A small folding camera drone of about 170 g, made 60,000 times a year, needs a cover that closes its body from above and steadies four arm hinges. Measured from the middle of the rotors (x left, y to the tail, z up from the ground), it meets the lower shell's rim at z 29.8 and is fixed at (±34, −55.7) and (±29.8, 50.7) at z 25.5, at (±17.1, −56.6) and (±18.9, 4.2) at z 29.8, and in four hollow hinge pins at (±50, ±63), whose 4 mm bores end at z 25.5. The arms' tops lie at z 29.6 round those pins and push up with as much as 6 N each while they fold, a 5.5 mm power button with a collar up to z 38.4 rises at (0, 19), board plugs reach z 35.8, a nose mask 1.1 mm thick takes over ahead of y −75, and folded propeller blades pass over at z 45.

The cover is large and has to be light, so it is moulded in ABS with a 0.9 mm wall and drawn straight up from its rim. Its highest point is z 44.7, just under the folded blades.

Twelve posts reach down to the fixing points and take thread-forming 1.7 x 6 screws from below, so no screw shows on the roof. The four in the hinge pins are 3.4 mm across in 4 mm bores; the 0.3 mm all round absorbs the scatter between two large mouldings. Four ribs brace each of these posts and end at z 29.65, so they also hold the arm down; the 0.05 mm above it is half of its 0.1 mm float along the pin.

Short ribs at three stations along each side reach 1.5 mm inside the lower shell's rim and line up the thin edges. The button runs in a 6 mm guide that stops 0.6 mm above its collar, which keeps the button captive.

The part in build123d (millimetres):

```python
"""Upper shell."""

import math
from functools import cache
from build123d import *

SHELL_WALL = 0.9
DRAFT = 1.0
RIB_DRAFT = 0.5
PLAY = 0.2
BIG = dict(d=1.7, length=6, head=3.2, high=1.4, pilot=1.35, clear=2.1, recess=3.6, boss=3.8)  # thread-forming screw 1.7 x 6
ROTOR_XY = 90
ARM_ANGLE = 34
ARM_L = 48.3
CORNERS = [("front left", 1, -1), ("rear right", -1, 1), ("front right", -1, -1), ("rear left", 1, 1)]  # shoulder features are mirrored at the last two
SPLIT_Z = 29.8
HULL_Y = -68.5
TAIL_Y = 54
NOSE = [(0, -92), (16.7, -91.2), (27.5, -77.7), (28.8, -75)]
FORE_PLAN = NOSE + [(30.3, -62), (31.2, -45), (31.2, -28.5), (19, -9)]
AFT_PLAN = [(27, HULL_Y - 1), (27, -26), (19.8, TAIL_Y)]
ROOF_ROWS = [(-94, 15, 39.6, 28, 35.4), (-72, 15, 41, 29, 35.8), (-50, 15, 42.2, 31, 36.2), (-20, 14.5, 43.1, 28, 36.2),
             (15, 13, 42.8, 23.5, 36.4), (TAIL_Y + 2, 10.5, 38.4, 19.5, 34.4)]  # y, crown half width and z, eave half width and z
ROOF_CAMBER = 0.7
HUMP_PLAN, HUMP_ZS = [(24.5, -83), (15, -24)], (35, 44.7)  # the rounded hood over the front of the roof
HUMP_CORNER, HUMP_EDGE, HUMP_LEAN = 7, 3.5, 12
BROW_Z, BROW_SLOPES = 36.4, (38, 62)  # the roof comes down to the mask at the front and at the corners
SHOULDER_R, SHOULDER_ROOT, SHOULDER_L = 9.2, 11.2, 48
SHOULDER_TOP = 33
SHOULDER_EDGE = 1.3
EAR = (33.5, 46, 13, 26, 35)  # from the pivot: near end, far end, out to; z from, z to
PIVOT_Z = 25.5
PIVOT_POST = 3.4
PIVOT_FLOAT = 0.1
PIVOT_RIBS = (4, 8.4)
SHOULDER_SCREWS = [(34, -55.7), (29.8, 50.7)]
BELLY_SCREWS = [(17.1, -56.6), (18.9, 4.2)]
BOSS_CORE_Z = 42.4  # the tall front bosses are cored up to the roof
LOCATOR_YS = (-33, -18, 12)
MASK_T = 1.1
ARM_TOP = 29.6
SWITCH_Y = 19
BUTTON_D = 5.6
BUTTON_TOP = 43
BUTTON_GUIDE = 39


def both(points):
    """The points and their mirror images on the other side of the craft."""
    return [(s * p[0], *p[1:]) for p in points for s in ((1, -1) if p[0] else (1,))]


def outline(points):
    """A flat face within the corners, facing up."""
    face = Face(Wire.make_polygon([(*p, 0) for p in points]))
    return face if face.normal_at().Z > 0 else -face


def symmetric(half, inset=0):
    """A plan from its left half, moved inward by inset."""
    face = outline(half + [(-x, y) for x, y in reversed(half) if x])
    return outline([(v.X, v.Y) for v in (e.start_point() for e in face.outer_wire().offset_2d(-inset, Kind.INTERSECTION).order_edges())]) if inset else face


def prism(plan, z0, z1, angle=DRAFT):
    """The plan at z0, drawn up or down to z1 and narrowing by the draft."""
    way = Vector(0, 0, math.copysign(1, z1 - z0))
    solid = Solid.extrude(plan.faces()[0].moved(Pos(0, 0, z0)), (0, 0, z1 - z0))
    sides = [f for f in solid.faces() if abs(f.normal_at().Z) < 0.5]
    return solid.draft(sides, Plane((0, 0, z0), z_dir=way), angle) if angle else solid


def slab(x0, x1, y0, y1, z0, z1, angle=0):
    return prism(outline([(x0, y0), (x1, y0), (x1, y1), (x0, y1)]), z0, z1, angle)


def pin(x, y, d, root, tip, angle=RIB_DRAFT):
    """A round post or core pin, d across at its tip."""
    high = abs(tip - root)
    place = Plane((x, y, root), x_dir=(1, 0, 0), z_dir=(0, 0, tip - root))
    return Solid.make_cone(d / 2 + high * math.tan(math.radians(angle)), d / 2, high, place) if angle else Solid.make_cylinder(d / 2, high, place)


def lead_in(x, y, d, z, way, size=0.3):
    """The chamfer at the mouth of a hole that runs from z along way."""
    return Solid.make_cone(d / 2 + size + 0.1, d / 2 - 0.1, size + 0.2, Plane((x, y, z - 0.1 * way), x_dir=(1, 0, 0), z_dir=(0, 0, way)))


def pilot(x, y, screw, z, depth):
    """The hole in which a screw forms its thread, from its chamfered mouth at z."""
    r, way, taper = screw["pilot"] / 2, math.copysign(1, depth), abs(depth) / 2 * math.tan(math.radians(RIB_DRAFT))
    return turned([(0, z - 0.1 * way), (r + 0.35, z - 0.1 * way), (r + taper, z + 0.25 * way), (r - taper, z + depth), (0, z + depth)]).moved(Pos(x, y))


def rib(a, b, root, tip, thick=0.9):
    """A drafted rib from a to b."""
    a, b = Vector(a), Vector(b)
    side = (b - a).normalized().cross(Vector(0, 0, 1)) * (thick / 2 + abs(tip - root) * math.tan(math.radians(RIB_DRAFT)))
    return prism(outline([(p.X, p.Y) for p in (a + side, b + side, b - side, a - side)]), root, tip, RIB_DRAFT)


def turned(profile, arc=360):
    """A profile (r, z) revolved about z."""
    return Solid.revolve(Face(Wire.make_polygon([(r, 0, z) for r, z in profile])), arc, Axis.Z)


def polar(r, angle):
    return r * math.cos(math.radians(angle)), r * math.sin(math.radians(angle))


def mirrored(shape, hand, about=Plane.XZ):
    return shape if hand > 0 else shape.mirror(about)


def pair(shape):
    return [shape, shape.mirror(Plane.YZ)]


def hand_of(corner):
    return -corner[1] * corner[2]


def rotor_place(corner):
    _, sx, sy = corner
    return Location((sx * ROTOR_XY, sy * ROTOR_XY, 0), (0, 0, sy * ARM_ANGLE if sx > 0 else 180 - sy * ARM_ANGLE))


def pivot_place(corner):
    return rotor_place(corner) * Pos(-ARM_L, 0, 0)


def at_pivot(shape, corner):
    """A shoulder feature, drawn about the pivot, at that corner; the last two corners take its mirror image."""
    return mirrored(shape, hand_of(corner)).moved(pivot_place(corner))


PIVOTS = [(pivot_place(c).position.X, pivot_place(c).position.Y) for c in CORNERS]
REAR = [c for c in CORNERS if c[2] > 0]
SHELL_SCREWS = [(*p, PIVOT_Z) for p in PIVOTS + both(SHOULDER_SCREWS)] + [(*p, SPLIT_Z) for p in both(BELLY_SCREWS)]  # x, y, where boss and post meet


def hump(inset):
    foot, top = HUMP_ZS
    with BuildSketch() as plan:
        add(symmetric(HUMP_PLAN, inset * 1.02))
        fillet(plan.vertices(), HUMP_CORNER - inset)
    solid = prism(plan.sketch, foot, top - inset, HUMP_LEAN)
    return solid.fillet(HUMP_EDGE - inset, solid.faces().sort_by(Axis.Z)[-1].edges())


def roof(inset):
    sections = []
    for y, crown, top, eave, low in ROOF_ROWS:
        slope = (top - ROOF_CAMBER - low) / (eave - crown)
        drop = inset * math.hypot(1, slope)
        top, low, wide = top - inset, low - drop, 1.4
        edge = (crown - (drop - inset) / slope, top - ROOF_CAMBER)
        foot = (edge[0] + (eave - edge[0]) * wide, edge[1] + (low - edge[1]) * wide)
        with BuildLine(Plane.XZ.offset(-y)) as section:
            ThreePointArc((-edge[0], edge[1]), (0, top), edge)
            Polyline(edge, foot, (foot[0] + 3, 20), (-foot[0] - 3, 20), (-foot[0], foot[1]), (-edge[0], edge[1]))
        sections.append(section.wire())
    return Solid.make_loft(sections)


def shoulder(inset, z0, z1):
    r, root = SHOULDER_R - inset, SHOULDER_ROOT - inset
    touch = polar(r, 90 - math.degrees(math.atan((root - r) / SHOULDER_L)))
    with BuildSketch() as plan:
        with BuildLine():
            ThreePointArc((touch[0], -touch[1]), (r, 0), touch)
            Polyline(touch, (-SHOULDER_L, root), (-SHOULDER_L, -root), (touch[0], -touch[1]))
        make_face()
    solid = prism(plan.sketch, z0, z1)
    return solid.chamfer(SHOULDER_EDGE - 0.6 * inset, None, solid.faces().sort_by(Axis.Z)[-1 if z1 > z0 else 0].edges())


def ear(inset, z0, z1):
    near, far, out = EAR[:3]
    solid = slab(-far + inset, -near - inset, -out + 5 + inset, out - inset, z0, z1, DRAFT)
    return solid.fillet(1.4 - inset, solid.edges().filter_by(lambda e: abs(e.center().Z - z0) > 0.1))


@cache
def upper_skin(inset):
    foot = SPLIT_Z - inset
    with BuildPart() as skin:
        add([prism(symmetric(plan, inset), foot, 50) for plan in (FORE_PLAN, AFT_PLAN)])
        add(roof(inset), mode=Mode.INTERSECT)
        for a, b, slope in [((-1, NOSE[0][1]), (1, NOSE[0][1]), BROW_SLOPES[0]), (*NOSE[1:3], BROW_SLOPES[1]), (*[(-x, y) for x, y in NOSE[2:0:-1]], BROW_SLOPES[1])]:
            out = (Vector(b) - Vector(a)).normalized().cross(Vector(0, 0, 1))
            normal = out * polar(1, slope)[1] + Vector(0, 0, polar(1, slope)[0])
            split(bisect_by=Plane(Vector(*a, BROW_Z) - out * MASK_T - normal * inset, z_dir=normal), keep=Keep.BOTTOM)
        add(hump(inset))
        add([at_pivot(shoulder(inset, foot, SHOULDER_TOP - inset), c) for c in CORNERS])
        add([at_pivot(ear(inset, foot, EAR[4] - inset), c) for c in REAR])
    return skin.part


def mask_zone(inset, y):
    """All that lies ahead of y and outside the nose moved inward by inset."""
    return slab(-40, 40, -100, y, 15, 50) - prism(symmetric(NOSE + [(30.3, -62)], inset), 10, 55, 0)


def half_width(y):
    """Of the body at the split."""
    return max(x0 + (x1 - x0) * (y - y0) / (y1 - y0) for plan in (FORE_PLAN, AFT_PLAN) for (x0, y0), (x1, y1) in zip(plan, plan[1:]) if y0 <= y <= y1)


with BuildPart() as inside:
    add([pin(x, y, BIG["boss"], 46, z) for x, y, z in SHELL_SCREWS if z == SPLIT_Z])
    add([side for y in LOCATOR_YS for side in pair(rib((half_width(y) - SHELL_WALL - 2.1, y), (half_width(y), y), 44, SPLIT_Z))])
    # guide for the button
    add(pin(0, SWITCH_Y, BUTTON_D + 2.4, 45, BUTTON_GUIDE))
with BuildPart() as shell:
    add(upper_skin(0))
    add(upper_skin(SHELL_WALL) - inside.part, mode=Mode.SUBTRACT)
    add(mask_zone(MASK_T + 0.1, NOSE[-1][1] + 0.1), mode=Mode.SUBTRACT)
    # posts that reach down to the shoulders' bosses
    add([pin(x, y, PIVOT_POST if (x, y) in PIVOTS else BIG["boss"], SHOULDER_TOP - SHELL_WALL / 2, z) for x, y, z in SHELL_SCREWS if z < SPLIT_Z])
    # ribs that brace the pivots' posts and bear on the arms
    count, reach = PIVOT_RIBS
    add([at_pivot(rib(polar(1, k * 360 / count), polar(reach, k * 360 / count), SHOULDER_TOP - SHELL_WALL + 0.2, ARM_TOP + PIVOT_FLOAT / 2), c) for c in CORNERS for k in range(count)])
    add([pilot(x, y, BIG, z, 6.4) for x, y, z in SHELL_SCREWS], mode=Mode.SUBTRACT)
    add(pair(pin(*BELLY_SCREWS[0], BIG["pilot"] - 0.25, SPLIT_Z + 6, BOSS_CORE_Z)), mode=Mode.SUBTRACT)
    # ribs that find the lower shell's rim
    add([side for y in LOCATOR_YS for side in pair(slab(half_width(y) - SHELL_WALL - 1.8, half_width(y) - SHELL_WALL - PLAY, y - 0.45, y + 0.45, SPLIT_Z, SPLIT_Z - 1.5))])
    add([pin(0, SWITCH_Y, BUTTON_D + 2 * PLAY, BUTTON_GUIDE - 1, BUTTON_TOP + 1), lead_in(0, SWITCH_Y, BUTTON_D + 2 * PLAY, BUTTON_GUIDE, 1)], mode=Mode.SUBTRACT)

result = shell.part
```
